Bracket that holds up the guide rail of a moving beam, outside the wall of a punch press. Five stand along each side, 530 mm apart. x is measured from the machine's middle, z from the floor.
- Wall: flat outer face at x 400. At four of the five places the wall ends at z 760, where the opening for the sheet begins.
- Rail bearer: a bar 90 mm wide, from x 510 to 600, with its underside at z 840.
- Load: the beam with its axes weighs about 480 kg. Allow for all of it, 4.7 kN, on one bracket at x 555.
- Room: cover panels stand at x 663, and the beam travels above z 945.
- One shape for all places, both sides.
- Indoors, with some oil mist.
- Quantity: 600 a year.

The bearer sits 80 mm higher than the wall's edge and 110 mm out from it, so the bracket has to reach up as well as outward. A flat plate standing on edge does this without a bend. It is laser-cut from 20 mm S235 and welded to wall and bearer.

Its root runs from z 540 up to 760, exactly to the wall's edge, so the whole 220 mm can be welded at every place. From there the upper edge slopes to the bearer, which it supports over its full 90 mm width. The lower edge slopes too, since the moment falls toward the tip.

With the whole beam on one bracket, the root sees 4,700·155/(20·220²/6) = 4.5 N/mm². The depth is there for stiffness under the rail, not for strength. Being flat and symmetrical through its thickness, the same piece turns round to fit the other side.

The model, in OpenSCAD:

```openscad
// Rail gusset.

$fn = 96;

FRAME_HALF = 400;
SILL_Z = 760;
Y_RAIL_X = 555;
Y_RAIL_Z = 890;
RAIL_BEARER_WIDTH = 90;
RAIL_BEARER_HEIGHT = 50;
THICKNESS = 20;

top = Y_RAIL_Z - RAIL_BEARER_HEIGHT;
inner = Y_RAIL_X - RAIL_BEARER_WIDTH / 2;
outer = Y_RAIL_X + RAIL_BEARER_WIDTH / 2;

rotate([90, 0, 0])
    linear_extrude(height = THICKNESS, center = true)
        polygon([
            [FRAME_HALF, 540],
            [FRAME_HALF + 20, 540],
            [outer, top - 40],
            [outer, top],
            [inner, top],
            [FRAME_HALF, SILL_Z]
        ]);
```
